Design the end fitting that joins a gym's pull-up member to the beam on each side.

The side beam is a level 50 x 50 mm steel tube with 4 mm corners. Two 11 mm holes cross it from side to side at mid-height, 90 mm apart along its length. The pull-up member meets its inner side midway between these holes. The member's end is a vertical face 50 mm wide and 53 mm high, centred on the beam's mid-height; it is welded to your part and will be cut to suit. The member carries grips that reach forward, along the side beams: with them it weighs about 6 kg, and its centre of mass lies about 73 mm in front of the point midway between the holes.

The member is lowered between the two side beams with both fittings already on it, and should rest there by itself until M10 screws are in.

Worst load, a user hanging by one arm near this end: 1,200 N down, with about 290 Nm twisting the member about its own length. Indoor use; 3,000 a year.

Because the member comes down from above, the fitting can hook over the beam but can't reach under it. That makes it an angle: a side leg for the weld and screws, and a lip that covers 12 mm of the beam's top and holds the member while it is bolted. The weight acts 73 mm in front of the member's middle. A 120 mm lip, long enough for the screws, ends 13 mm short of that, so the member tips forward and can fall. I therefore make the part 180 mm long: the lip reaches 90 mm forward, 17 mm past the weight, and as far back, so that one part serves both sides.

I use 3 mm S235 sheet, laser cut and folded once at a 3 mm inside radius. The side leg is 56 mm high overall, so it spans the member's 53 mm end; at the top the weld bridges the curve of the bend.

It is 180 mm long, with 11 mm holes 90 mm apart. That leaves room for nuts beside the 50 mm member. The twist puts 290 / 0.09 = 3.2 kN on each screw, and the user's weight adds up to 0.6 kN. 3,800 / (10 x 3) is about 127 MPa of bearing in the sheet, which S235 takes. The lower corners are rounded. It is welded to the member, then powder coated.

The part in CadQuery (millimetres):

```python
"""Chin saddle."""

import cadquery as cq

TUBE = 50
HALF = TUBE / 2
THIN = 3
CLEAR = 11
PLATE_L = 180  # the lip reaches past the member's weight, 73 mm in front of the middle
BOLT_PITCH = 90
LIP = 15


def angle(length, across, down, t):
    """Lies over a tube's edge: the tube's axis is y, the legs cover its top and its +x side."""
    outer = HALF + t
    return (
        cq.Workplane("XZ")
        .polyline([
            (HALF - across, HALF),
            (HALF, HALF),
            (HALF, HALF - down),
            (outer, HALF - down),
            (outer, outer),
            (HALF - across, outer),
        ])
        .close()
        .extrude(length / 2, both=True)
        .edges(">X and >Z")
        .fillet(2 * t)
        .edges(cq.selectors.NearestToPointSelector((HALF, 0, HALF)))
        .fillet(t)
        .edges("|X and <Z")
        .fillet(5)
    )


saddle = angle(PLATE_L, LIP - THIN, TUBE + THIN, THIN)  # no lower lip, so that it drops into place
holes = (
    cq.Workplane("YZ")
    .rarray(BOLT_PITCH, 1, 2, 1)
    .circle(CLEAR / 2)
    .extrude(TUBE)
)

result = saddle.cut(holes)
```
